A chain idler runs on a ball bearing beside a slotted steel post. Something must hold the bearing off the post while an M12 screw clamps the two together.

Datum: the post's face, on the screw's axis.

- The post's slot is 12.5 mm wide.
- The bearing's inner ring begins 7.1 mm from the post. It is 12 mm in the bore and 18 mm outside.
- The sprocket round it turns. Its hub is 38 mm across and begins 8.1 mm from the post.
- The chain pushes sideways on the idler with up to 3.9 kN.
- Splashes and chain grease. Two in each machine, 120 a year.

The two ends want different diameters. Against the post I want a wide foot, since the 12.5 mm slot removes the middle of the contact: 28 mm leaves almost 8 mm of bearing on each side of the slot. Against the bearing, only the inner ring may be touched, so the last 2 mm step down to an 18 mm nose.

The wide part then stays 3 mm clear of the turning sprocket. The whole length is 7.1 mm, which puts the idler in line with its chain.

The bore is 12.2 mm, a close fit on the M12 screw, so the 3.9 kN can't shift the spacer far. Free-cutting steel suits a small piece that is turned, drilled and parted from bar. Zinc keeps rust off.

The part in OpenSCAD (millimetres):

```openscad
// Idler spacer. Its nose bears on the inner ring only.

$fn = 96;

SHEET = 2.5;
DECK_W = 430;
DECK_PLAY = 2;
TUB_W = DECK_W - 2 * (SHEET + DECK_PLAY);
WALL_S = TUB_W / 2;
TOP_FLANGE = 24;
HOUSING_S = 184;
LIP_T = 3;
BEARING_S = HOUSING_S + LIP_T;
SPROCKET_L = 32;
COLLAR_L = 12;
SPROCKET_S = BEARING_S - COLLAR_L - SPROCKET_L;
TOOTH_W = 7.2;
LONG_S = SPROCKET_S + SPROCKET_L - TOOTH_W / 2;
IDLER_W = 16;
IDLER_RING_D = 18;
IDLER_SPACER_D = 28;
IDLER_NOSE_L = 2;
POST_S = WALL_S - TOP_FLANGE;
IDLER_SPACER_L = POST_S - LONG_S - IDLER_W / 2;

IDLER_SPACER_OUTSIDE = [
    [IDLER_SPACER_D / 2, 0],
    [IDLER_SPACER_D / 2, IDLER_SPACER_L - IDLER_NOSE_L],
    [IDLER_RING_D / 2, IDLER_SPACER_L - IDLER_NOSE_L],
    [IDLER_RING_D / 2, IDLER_SPACER_L - 0.3],
    [IDLER_RING_D / 2 - 0.3, IDLER_SPACER_L]
];
IDLER_SPACER_BORE = 12.2;
profile = concat(IDLER_SPACER_OUTSIDE, [
    [IDLER_SPACER_BORE / 2, IDLER_SPACER_L],
    [IDLER_SPACER_BORE / 2, 0]
]);

rotate_extrude()
    polygon(profile);
```
